Please design the rear cover of the machine space on a freezer's roof. Warm air from a 200 mm condenser fan leaves through it, and it carries the electrical connections. Live parts lie behind it, so a 12 mm test finger must not get in.

The space is 711 mm wide and 357 mm high, from the roof to the lid's underside. Positions are from the middle, seen from the front, and up from the roof.

- Side walls: M4 threads at ±344.5, 90 and 268 up.
- Mains inlet: snaps into 27.5 x 32 mm in 1 mm sheet, centred at (270, 237).
- Alarm terminals: snap into 25 x 16 mm, centred at (270, 302).
- Cable grommet: 20 mm hole at (250, 42).

It comes off for service and needs its own earth. We build 3,000 a year.

The air decides most of this cover. A 200 mm fan has 314 cm² of face. I punch 140 slots of 60 x 8 mm, about 650 cm² in all, so the cover is open over twice the fan's area. At 8 mm wide the slots stop the 12 mm finger, and 5 mm of metal stays between them.

The slots end 228 mm from the middle, which leaves a plain strip at each side; the right-hand one takes inlet, terminals and grommet. Sheet of 0.91 mm suits the snap-in parts made for 1 mm panels.

With so many equal slots, a turret punch is quicker than cutting each outline by laser. The brake then folds a 16 mm flange inwards along top and bottom, to stiffen the perforated sheet and close the joints to lid and roof. The cover is 705 mm wide, 3 mm short of the cabinet at each side. Four 4.8 mm holes take the screws. The welded earth stud is masked before powder coating.

The model, in FreeCAD:

```python
"""Deck back."""

import FreeCAD as App
import Part
from FreeCAD import Vector

T = 0.91
CLEAR = 4.8
GROMMET_HOLE = 20
W, D, H = 711, 775, 1996
TOP = 1638
IN_W = 610
FLANGE = 22
VENT_L = 60
VENT_W = 8
VENT_PITCH = (66, 13)
CONDUIT_X = 250
CONDUIT_Z = 1680


def both(size):
    return -size, size


DECK_BACK = Vector(0, D, TOP)
INLET = Vector(270, D + T, 1875)
GROMMET = Vector(CONDUIT_X, D + T, CONDUIT_Z)
ALARM_TERMINALS = Vector(270, D + T, 1940)  # the remote alarm's contacts
FLANGE_X = W / 2 - FLANGE / 2
DECK_SCREWS = [Vector(x, D + T, z) for x in both(FLANGE_X) for z in (TOP + 90, H - 90)]


def block(xs, ys, zs):
    return Part.makeBox(xs[1] - xs[0], ys[1] - ys[0], zs[1] - zs[0], Vector(xs[0], ys[0], zs[0]))


def rounded(xs, ys, zs, radius):
    """Block with its two rear edges along x rounded; xs is centred on 0."""
    box = block(xs, ys, zs)
    edges = [e for e in box.Edges
             if abs(e.CenterOfMass.x) < 1e-6 and abs(e.CenterOfMass.y - ys[1]) < 1e-6]
    return box.makeFillet(radius, edges)


def slot(x, z):
    """Cutter for one vent, centred on x and z."""
    y = -1
    a, r = (VENT_L - VENT_W) / 2, VENT_W / 2
    p1, p2 = Vector(x - a, y, z - r), Vector(x + a, y, z - r)
    p3, p4 = Vector(x + a, y, z + r), Vector(x - a, y, z + r)
    wire = Part.Wire([
        Part.LineSegment(p1, p2).toShape(),
        Part.Arc(p2, Vector(x + a + r, y, z), p3).toShape(),
        Part.LineSegment(p3, p4).toShape(),
        Part.Arc(p4, Vector(x - a - r, y, z), p1).toShape(),
    ])
    return Part.Face(wire).extrude(Vector(0, T + 2, 0))


def opening(place, width, height):
    """Cutter for a rectangular opening at a place of the product."""
    p = place - DECK_BACK
    return Part.makeBox(width, 4, height, p - Vector(width / 2, 2, height / 2))


def pierce(places, d, depth=34):
    """Cutters for holes at places of the product."""
    return [Part.makeCylinder(d / 2, depth, place - DECK_BACK - Vector(0, depth / 2, 0), Vector(0, 1, 0))
            for place in places]


top = H - TOP - T

# sheet folded forward at the bottom and the top
outside = rounded(both(IN_W / 2), (-16, T), (0, top), 2 * T)
inside = rounded(both(IN_W / 2 + 1), (-17, 0), (T, top - T), T)
back = outside.cut(inside)
back = back.fuse(block(both(W / 2 - 3), (0, T), (2 * T, top - 2 * T))).removeSplitter()

# the condenser's air leaves here
cutters = [slot((i - 3) * VENT_PITCH[0], top / 2 + (j - 9.5) * VENT_PITCH[1])
           for i in range(7) for j in range(20)]
cutters.append(opening(INLET, 27.5, 32))  # IEC 60320 C14 inlet
cutters.append(opening(ALARM_TERMINALS, 25, 16))
cutters += pierce(DECK_SCREWS, CLEAR)
cutters += pierce([GROMMET], GROMMET_HOLE)

result = back.cut(cutters)
Part.show(result)
```
